A truck's tiller spindle hangs in a ball bearing and needs something below to keep it from lifting out. The same part must hold the pin that limits its swivel to 45° each way.

Take the underside of the bearing's inner ring as zero. The ring is 34 mm outside, and the spindle through it is 25 mm. The fixed housing has a lip with a 45 mm hole, down to −3.4. Screw heads below the lip reach −6.2 and come within 28.2 mm of the axis. Two 8 mm stop posts stand at 33 mm radius, 59° either side of straight ahead. An encoder hub starts at −19.4.

The spindle has an 8 mm cross hole at −11.05 and cables in its 10 mm bore. Someone may twist the tiller against a post with 90 N m. Indoor truck, 200 a year.

The pin meets a post at 32 mm radius, so a twist of 90 N m puts 2.8 kN on it, which levers on the rim of its hole. I use C45 bar for a harder hole than structural steel gives, turned and then cross-reamed.

The body is 54 mm across. That holds the pin out to 27 mm radius, so only 5 mm of it stands free before it meets a post. At 29 mm radius, the collar would touch the screw heads at 28.2 mm.

On top is a step, 32 mm across and 4 mm high. It passes through the housing's lip and presses only on the inner ring, while the wide part clears the lip by 0.6 mm. The underside at −18 stays 1.4 mm above the encoder hub.

The cross hole runs through both sides at 7.97 mm, a press fit for 8 mm dowels. One dowel sticks out as the stop. A shorter one opposite helps to hold the collar, and both end short of the cables.

The part in FreeCAD (millimetres):

```python
"""Stop collar."""

import FreeCAD as App
import Part
from FreeCAD import Vector

T6 = 6.35
COVER_WALL = 3
DOWEL_PRESS = 0.03
HOOD_TOP = 762
BRIDGE_TOP = HOOD_TOP - COVER_WALL
BEARING_3205 = (25, 52, 20.6, 34)
NECK_D = 32
COLLAR = (54, 18)
STOP_PIN = 8
STOP_PIN_Z = 721
X = Vector(1, 0, 0)

RACE_Z = BRIDGE_TOP - T6 - BEARING_3205[2]
BORE_D = BEARING_3205[0] + 0.05
NECK_LENGTH = 4
CHAMFER = 0.5

# Flange, neck and bore
collar = Part.makeCylinder(COLLAR[0] / 2, COLLAR[1] - NECK_LENGTH, Vector(0, 0, -COLLAR[1]))
neck = Part.makeCylinder(NECK_D / 2, NECK_LENGTH, Vector(0, 0, -NECK_LENGTH))
bore = Part.makeCylinder(BORE_D / 2, COLLAR[1] + 2, Vector(0, 0, -COLLAR[1] - 1))
collar = collar.fuse(neck).cut(bore).removeSplitter()

# Both ends of the bore and the bottom rim
rims = [
    e for e in collar.Edges
    if isinstance(e.Curve, Part.Circle)
    and (abs(e.Curve.Radius - BORE_D / 2) < 1e-4 or abs(e.Curve.Center.z + COLLAR[1]) < 1e-4)
]
collar = collar.makeChamfer(CHAMFER, rims)

# Stop pin hole, right across the collar
pin_hole = Part.makeCylinder(
    (STOP_PIN - DOWEL_PRESS) / 2,
    COLLAR[0] + 2,
    Vector(-COLLAR[0] / 2 - 1, 0, STOP_PIN_Z - RACE_Z),
    X,
)
collar = collar.cut(pin_hole)

result = collar
Part.show(result)
```
